Background: a wheel arm swings 5 degrees each way on a 12 mm chassis pin. Each of its two side plates needs a housing for the pin's bush. 400 a year.

Take the side face of the chassis lug as zero, and measure outward along the pin.
- Bush: 12 × 14 × 12 mm, pressed in, with a flange 20 mm across and 1 mm thick that runs on the lug. The radius under the flange can be up to 1 mm.
- Side plate: from 7 to 12 mm, stainless 304, with a 22 mm seat that is open over 100 degrees. Nothing may stand out beyond the plate.
- The motor tube comes within 11.5 mm of the pin's axis.
- Load: 700 N across the bore, and 250 N outward through the flange.
- Both bushes must line up once the arm is finished.

This is a ring that joins a stainless plate for good, so it is turned from stainless 304 and welded in.

The outer 5 mm measure 21.96 mm and slip into the plate's seat, flush outside. Inside the plate a collar of 22.8 mm stops on its face. The lug pushes the eye outward, so the collar carries the 250 N and not the weld alone. It can't be much larger: its radius of 11.4 mm just passes the tube.

The body starts at 1 mm, which leaves room for the bush's flange. A chamfer of 1.2 mm at that mouth clears the radius under the flange; without it the flange would ride on its radius and not lie flat.

Welding pulls the plates, so the eye is turned with a small bore and stock on its inner face. Both eyes are then reamed to 14 mm in one pass, and their inner faces milled.

The model, in FreeCAD:

```python
"""Pivot eye. z = 0 is the running face of the bush's flange."""

import FreeCAD as App
import Part
from FreeCAD import Vector

EDGE = 0.3  # broken edges
SLIP = 0.04  # comes off a spigot's diameter
PLATE_T = 5
EYE_D = 22
EYE_BORE = 14
EYE_L = 12
EYE_COLLAR_D = 22.8  # stops on the inner face of the plate
BUSH_FLANGE_T = 1
EYE_MOUTH = 1.2


def half_section(points):
    """The face that a round piece is revolved from: (radius, height) corners."""
    corners = [Vector(r, 0, z) for r, z in points]
    return Part.Face(Part.makePolygon(corners + corners[:1]))


bore, outside, collar, shoulder = EYE_BORE / 2, (EYE_D - SLIP) / 2, EYE_COLLAR_D / 2, EYE_L - PLATE_T
eye = half_section([
    (bore + EYE_MOUTH, BUSH_FLANGE_T),
    (collar - EDGE, BUSH_FLANGE_T),
    (collar, BUSH_FLANGE_T + EDGE),
    (collar, shoulder),
    (outside, shoulder),
    (outside, EYE_L - EDGE),
    (outside - EDGE, EYE_L),
    (bore + EDGE, EYE_L),
    (bore, EYE_L - EDGE),
    (bore, BUSH_FLANGE_T + EYE_MOUTH),
]).revolve(Vector(0, 0, 0), Vector(0, 0, 1), 360)

result = eye
Part.show(result)
```
